The bed of a sample stage slides across its trolley by hand. A plate under each end of the bed carries it and holds the sliding and locking parts. Datum: middle of the plate's lower face, x toward the beam port, y outward along the bed.

- Above: two bed rails along y, centred on x = ±150, with a slot for M6 nuts.
- Below: two slide pads, 52 × 28 × 3, centred on y = 60, outer ends at x = −186 and 170. Each has two M3 screws, 23 and 44 from its outer end.
- A seat with a 10.9 mm spigot, 7 long, at (185, 0); an M6 lock screw passes through it from above.
- A clamp angle on two M4 screws at (−135, 33.7) and (−111, 33.7).
- One plate must fit either end of the bed.
- Load: up to 540 N. Keep it light.
- 20 a year.

The plate is laser-cut from 15.88 mm 6061-T6, 400 × 150 mm, then machined from below in one set-up.

To fit either end, it has the pad and clamp holes on both sides of y = 0. Half stay empty, which is simpler than keeping two handed plates.

The bed bolts stand at (±150, ±37), just clear of the pads. Their 11 mm counterbores are 10.88 deep and leave 5 mm under the heads, so nothing hangs down to catch the trolley. The same counterbore at (185, 0) takes the seat's spigot.

The M3 and M4 threads are blind, 9 mm deep with 3 mm of drill run-out, so they do not break through the top.

The rails stand almost directly over the pads, and the middle carries nothing. A pocket of 200 × 126 × 12 mm there removes about 0.8 kg.

The model, in build123d:

```python
"""End foot plate."""

from build123d import *

Z = Vector(0, 0, 1)
SIDES = (-1, 1)
TAP_DRILL = {3: 2.5, 4: 3.3, 5: 4.2, 6: 5, 8: 6.8, 12: 10.2}
CLEAR = {3: 3.4, 4: 4.5, 5: 5.5, 6: 6.6, 8: 9}
COUNTERBORE = {4: 8, 6: 11}
DRILL_PAST = 3  # a blind hole goes this far past its thread
GRID = 30
LENGTH, WIDTH = 1600, 800
RAIL_X = (WIDTH - GRID) / 2
BED_X = 200
BED_W = 330
BED_HALF = (BED_W - GRID) / 2
FOOT_W, FOOT_L, FOOT_T = 400, 150, 15.88
FOOT_YS = (-(LENGTH - FOOT_L) / 2, 0, (LENGTH - FOOT_L) / 2)
FOOT_BOLTS = [(x * BED_HALF, y * 37) for x in SIDES for y in SIDES]
FOOT_GRIP = 5
FOOT_POCKET, FOOT_POCKET_R = (200, 126, 12), 10
PAD_SCREWS = (-23, -44)
PAD_THREAD = 9
PAD_XS = (-186, WIDTH / 2 - GRID - BED_X)  # the pads' outer ends, from the bed's middle
END_PAD_Y = (FOOT_L - GRID) / 2
LOCK_X = RAIL_X - BED_X
ANGLE_HOLE = 11
ANGLE_THREAD = 9
CLAMP_X = -123
CLAMP_SCREW = 12
CLAMP_GAP = 0.3
CLAMP_Y = LENGTH / 2 - GRID - CLAMP_GAP
CLAMP_SCREWS = [(CLAMP_X + x * CLAMP_SCREW, y * (CLAMP_Y - ANGLE_HOLE - FOOT_YS[-1])) for y in SIDES for x in SIDES]


def tapped(size, depth=None):
    """A tapped hole at the current locations: through, or blind with its tap drill's run-out."""
    Hole(size / 2, depth)
    if depth:
        Hole(TAP_DRILL[size] / 2, depth + DRILL_PAST)


def sunk(size, depth):
    """A counterbored clearance hole at the current locations."""
    CounterBoreHole(CLEAR[size] / 2, COUNTERBORE[size] / 2, depth)


def at(point, z=Z, x=None):
    """The place whose origin is point and whose axes are z and x."""
    return Plane(origin=point, x_dir=x, z_dir=z).location


def pad_screws(rows):
    return [(x + side * along, y) for y in rows for side, x in zip(SIDES, PAD_XS) for along in PAD_SCREWS]


pad_rows = (-END_PAD_Y, END_PAD_Y)
angle_screws = CLAMP_SCREWS
rollers = ()

with BuildPart() as plate:
    with BuildSketch():
        RectangleRounded(FOOT_W, FOOT_L, 2)
    extrude(amount=FOOT_T)
    with BuildSketch():
        RectangleRounded(*FOOT_POCKET[:2], FOOT_POCKET_R)
    extrude(amount=FOOT_POCKET[2], mode=Mode.SUBTRACT)
    with Locations(*[at(p, -Z) for p in (*FOOT_BOLTS, (LOCK_X, 0))]):
        sunk(6, FOOT_T - FOOT_GRIP)
    with Locations(*[at(p, -Z) for p in pad_screws(pad_rows)]):
        tapped(3, PAD_THREAD)
    with Locations(*[at(p, -Z) for p in angle_screws]):
        tapped(4, ANGLE_THREAD)
    if rollers:
        with Locations(*rollers):
            tapped(6)

result = plate.part
```
